Six of these hold a thin ABS screen housing, under 1 kg, to the display inside it. Some also hold the housing's rear cover.

- Datum: an M4 threaded hole in the display's back face, near its edge.
- The housing's side wall stands 28.3 mm outboard of the hole at that face, and leans out 3° toward the rear. The part is fixed to this wall without marking its painted outside.
- The rear cover lies 20 mm behind the display's back face. Its 2.9 mm thread-forming screw comes in 17 mm outboard of the hole.
- The M4 screw is driven from the rear, with a 9 mm washer.
- Along the display's edge the blocks stand up to 470 mm apart. Housing and display warm up by 20 °C and grow differently, by about 0.6 mm over that length.
- Needed: 360 a year.

Gluing is the only fixing that leaves the painted side clean, so the block's main feature is a broad glue face, 40 mm long and 20 deep, leaning 3° like the wall, with 0.1 mm left for adhesive. Printed PA12 gives that angle and the rest of the shape in one piece without a mould.

In section it is an L. The tall leg fills the 20 mm between display and rear cover, and has a 2.3 mm pilot hole, 12 deep, for the cover's screw. The foot is 4 mm thick and reaches inward under the M4 screw, leaving open space above it for the washer and a key.

The foot's hole is a slot, 4.5 mm wide and 6.5 long, running along the display's edge. That gives the 4 mm screw 1.25 mm each way, more than the 0.6 mm of growth. A tight screw would still hold the foot by friction and let warming pull on the glue, so it is tightened to only 0.3 N m, with thread locker to keep it there. It then clamps with about 375 N, and at a friction of 0.3 on both faces of the foot, the foot slides at 225 N. Acting 28 mm from the glue face, that pulls on the ends of the glue with about 1.2 N/mm², which a structural adhesive bears.

CAD program (FreeCAD, mm):

```python
"""Cover block."""

import math
import FreeCAD as App
import Part
from FreeCAD import Vector

CLEAR = {3: 3.4, 4: 4.5, 5: 5.5, 6: 6.6, 8: 9}  # clearance holes for metric screws
PILOT = 2.3  # for 2.9 thread-forming screws
DRAFT = 3  # of the formed shells at their rims
SCREEN_HALF = 200
SCREEN_DEEP = 68
CHEST_WALL = 2.5
DISPLAY_DEEP = 45
BLOCK_Y = 185
BLOCK_L = 40
BLOCK_FOOT = 4
BLOCK_SCREW_Y = 168
REAR_COVER_T = 3


def tan(degrees):
    return math.tan(math.radians(degrees))


BLOCK_DEEP = SCREEN_DEEP - REAR_COVER_T - DISPLAY_DEEP


def make_cover_block():
    """Glued into the screen housing, and screwed to the display through a slot that lets the two grow differently. It also takes the rear cover's screw.
    The origin is the mouth of that screw's pilot hole, 20 behind the display's back face and 17 outboard of the M4 hole. x points outboard, y along the display's edge and z to the rear."""
    wall, foot = SCREEN_HALF - CHEST_WALL - BLOCK_Y - REAR_COVER_T * tan(DRAFT) - 0.1, BLOCK_FOOT - BLOCK_DEEP
    hole = BLOCK_SCREW_Y - BLOCK_Y

    y = -BLOCK_L / 2
    r = 3
    bend = r * (1 - math.sqrt(0.5))
    start, end = Vector(-6, y, foot + r), Vector(-6 - r, y, foot)
    arc = Part.Arc(start, Vector(-6 - bend, y, foot + bend), end).toShape()
    sides = Part.makePolygon([
        end,
        Vector(hole - 8, y, foot),
        Vector(hole - 8, y, -BLOCK_DEEP),
        Vector(wall - BLOCK_DEEP * tan(DRAFT), y, -BLOCK_DEEP),
        Vector(wall, y, 0),
        Vector(-6, y, 0),
        start,
    ])
    profile = Part.Face(Part.Wire([arc] + sides.Edges))
    block = profile.extrude(Vector(0, BLOCK_L, 0))

    r = CLEAR[4] / 2
    a, b = Vector(hole + r, -1, foot), Vector(hole + r, 1, foot)
    c, d = Vector(hole - r, 1, foot), Vector(hole - r, -1, foot)
    slot = Part.Face(Part.Wire([
        Part.LineSegment(a, b).toShape(),
        Part.Arc(b, Vector(hole, 1 + r, foot), c).toShape(),
        Part.LineSegment(c, d).toShape(),
        Part.Arc(d, Vector(hole, -1 - r, foot), a).toShape(),
    ])).extrude(Vector(0, 0, -BLOCK_FOOT))

    pilot = Part.makeCylinder(PILOT / 2, 12, Vector(0, 0, -12))
    return block.cut(slot).cut(pilot)


result = make_cover_block()
Part.show(result)
```
